Design the grip for one side of a 25 kg rack unit. It also clamps the unit's 3 mm rack ear against the case. The datum is the ear's front face, midway between two screws.
- Two M4 screws stand on a vertical line, 106 mm apart. Their threads begin 4.5 mm behind the datum and are 6 mm long.
- The M6 rack screws lie 19 mm to the side of that line, with heads 10 mm wide. A tool must reach them.
- To the other side, the ear ends 4.8 mm from the line. Beyond a seam of 0.7 mm lies the front panel, flush with the ear.
- Nothing may stand more than 47 mm in front of the ear.
- Four fingers must fit behind the grip.
- Worst load: the whole weight on one handle, doubled for a jerk, 490 N.
- Bare hands, room air; 1,600 a year.

As 1,600 pieces a year don't pay for a casting die, the handle is milled from aluminium flat bar and tumbled. It is a bow 120 mm long, 42 mm high and 12 mm wide. The opening is 92 x 30 mm, room for four fingers. Its inside corners have a 7 mm radius, so a stout cutter can make them.

The grip is 12 x 12 mm. As a beam between the screws it sees 490 N x 106 mm / 4 = 13 N·m, and 13,000 / 281 = 46 MPa with the edges broken, well below the yield of 6063-T6.

The screws lie deep in the 14 mm posts. Bores of 8 mm end 12 mm above the foot, so short stock screws of 25 mm reach through the whole thread. The bore leaves 2 mm of wall at the sides. A 0.8 mm chamfer breaks the edges for the hand, but not at the feet, which clamp flat on the ear. They also bridge the seam and lie on the outer 0.5 mm of the front panel.

CAD program (FreeCAD, mm):

```python
"""Handle. Its feet stand on y = 0; the screws lie deep in the posts."""

import FreeCAD as App
import Part
from FreeCAD import Vector

CLEAR = {2.5: 2.9, 3: 3.4, 4: 4.5, 6: 7.5}  # clearance holes
HANDLE_PITCH = 106
HANDLE_POST = 14
HANDLE_OUT = 42
HANDLE_T = 12
HANDLE_GRIP = 12
HANDLE_R, HANDLE_INNER_R, HANDLE_BREAK, HANDLE_BORE, HANDLE_SEAT = 2, 7, 0.8, 8, 12  # bore and seat
FRONT = Vector(0, 1, 0)


def rounded_block(width, height, radius):
    """A block standing on y = 0, centred in x and z, with its two top corners rounded."""
    block = Part.makeBox(width, height, HANDLE_T, Vector(-width / 2, 0, -HANDLE_T / 2))
    corners = [e for e in block.Edges
               if abs(e.CenterOfMass.z) < 0.01 and e.CenterOfMass.y > height - 0.01
               and abs(e.CenterOfMass.x) > width / 2 - 0.01]
    return block.makeFillet(radius, corners)


outline = rounded_block(HANDLE_PITCH + HANDLE_POST, HANDLE_OUT, HANDLE_R)
opening = rounded_block(HANDLE_PITCH - HANDLE_POST, HANDLE_OUT - HANDLE_GRIP, HANDLE_INNER_R)
handle = outline.cut(opening)

rims = [e for e in handle.Edges
        if abs(abs(e.CenterOfMass.z) - HANDLE_T / 2) < 0.01 and e.CenterOfMass.y > 0.1]
handle = handle.makeChamfer(HANDLE_BREAK, rims)

for s in (-1, 1):
    x = s * HANDLE_PITCH / 2
    hole = Part.makeCylinder(CLEAR[4] / 2, HANDLE_OUT, Vector(x, -1, 0), FRONT)
    bore = Part.makeCylinder(HANDLE_BORE / 2, HANDLE_OUT, Vector(x, HANDLE_SEAT, 0), FRONT)
    handle = handle.cut(hole.fuse(bore))

result = handle
Part.show(result)
```
